A gripper's floating beam is guided by a size 15 ball rail, 86 mm long, which needs a rigid support between the beam's top and a cross member 87 mm above it. One M8 screw passes down through the cross member and the support into the beam; measured from that screw's axis, the rail's seat is a vertical face at 22 mm, and the rail's two M4 screws lie on it 13.5 and 73.5 mm above the beam and reach about 10 mm in. Neighbouring bars leave 21.5 mm to each side of the axis. A landing on one end of the beam puts 70 Nm on the support, and 400 are needed a year.

The support works as a strut clamped between two faces, so a solid block is simplest. It is sawn from 6061-T6 flat bar; then the rail's seat and both ends are milled square, because they set the rail upright.

The block is 87 mm high, 36 mm wide and 32 mm deep. The width leaves 3.5 mm to the bars on each side. The 9 mm hole for the M8 screw is off centre, 22 mm from the rail's face and 10 mm from the back. The long side leaves room for M4 threads 12 mm deep, whose drill points stop short of the hole.

A moment of 70 Nm gives about 12 MPa in the block. Shared by rail screws 60 mm apart, it pulls each with about 70,000 / 60 = 1,170 N, which is why the threads are three diameters deep.

The model, in build123d:

```python
"""Guide upright."""

import math
from collections import namedtuple
from build123d import *

PITCH = {3: 0.5, 4: 0.7, 5: 0.8, 6: 1, 8: 1.25, 10: 1.5, 12: 1.75, 16: 2}
CLEAR = {3: 3.4, 4: 4.5, 5: 5.5, 6: 6.6, 8: 9, 10: 11, 12: 13.5, 16: 17.5}
SINK = {4: 8, 5: 10, 6: 11, 8: 15, 10: 18, 12: 20, 16: 26}
ADAPTER_H = 24
TOP_T = 20
PROFILE = 45
FLOAT = 17
RAIL_TOP = -ADAPTER_H - TOP_T
BEAM_TOP = RAIL_TOP - PROFILE - FLOAT
BEAM_BOTTOM = BEAM_TOP - PROFILE
POST_L = 132
POST_TOP = BEAM_BOTTOM + POST_L
GUIDE_PITCH = 60
UPRIGHT_X, UPRIGHT_W = (-10, 22), 36
FLIP = Rot(180, 0, 0)
ALONG_X = Location(Plane((0, 0, 0), (0, 1, 0), (1, 0, 0)))  # turns z into x
Holes = namedtuple("Holes", "places d depth tap pitch thread sink sink_depth cone ream", defaults=(0, 0, 0, 0, 0, 0, False))
POINT = 0.5 / math.tan(math.radians(59))  # a drill's point, per mm of diameter


def spots(points, z=0, down=False):
    return [Pos(x, y, z) * (FLIP if down else Pos()) for x, y in points]


def within(frame, places):
    return [frame * p for p in places]


def tapped(places, m, thread, pitch=None):
    pitch = pitch or PITCH[m]
    return Holes(places, round(m - pitch + 0.001, 1) if m != 8 and m != 12 else {8: 6.8, 12: 10.2}[m], thread + round(3 * pitch), m, pitch, thread)


def clearance(places, m, depth, sunk=0):
    return Holes(places, CLEAR[m], depth + 1, sink=SINK[m] if sunk else 0, sink_depth=sunk)


def drilled(holes):
    """The room that a table of holes takes."""
    out = []
    for h in holes:
        r = h.d / 2
        if h.tap:
            mouth = [(h.tap / 2, 0), (h.tap / 2, -h.thread), (r, -h.thread)]
        elif h.cone:
            mouth = [(h.cone / 2, 0), (r, r - h.cone / 2)]
        else:
            mouth = [(r, 0)]
        if h.sink:
            mouth = [(h.sink / 2, 0), (h.sink / 2, -h.sink_depth), *((x, z - h.sink_depth if z == 0 else z) for x, z in mouth)]
        tool = revolved([(0, 0), *mouth, (r, -h.depth), (0, -h.depth - POINT * h.d)])
        out += [tool.solid().moved(p) for p in h.places]
    return out


def revolved(points):
    with BuildPart() as part:
        with BuildSketch(Plane.XZ):
            with BuildLine():
                Polyline(*points, close=True)
            make_face()
        revolve(axis=Axis.Z)
    return part.part


def slab(x0, x1, y0, y1, z0, z1):
    return Solid.make_box(x1 - x0, y1 - y0, z1 - z0, Plane((x0, y0, z0)))


UPRIGHT_L = POST_TOP - BEAM_TOP
GUIDE_SPOTS = [(0, -GUIDE_PITCH / 2), (0, GUIDE_PITCH / 2)]
GUIDE_RAIL_AT = Pos(UPRIGHT_X[1], 0, UPRIGHT_L / 2) * ALONG_X
UPRIGHT_HOLES = [clearance([Pos(0, 0, UPRIGHT_L)], 8, UPRIGHT_L), tapped(within(GUIDE_RAIL_AT, spots(GUIDE_SPOTS)), 4, 12)]

with BuildPart() as upright:
    add(slab(*UPRIGHT_X, -UPRIGHT_W / 2, UPRIGHT_W / 2, 0, UPRIGHT_L))
    add(drilled(UPRIGHT_HOLES), mode=Mode.SUBTRACT)

result = upright.part
```
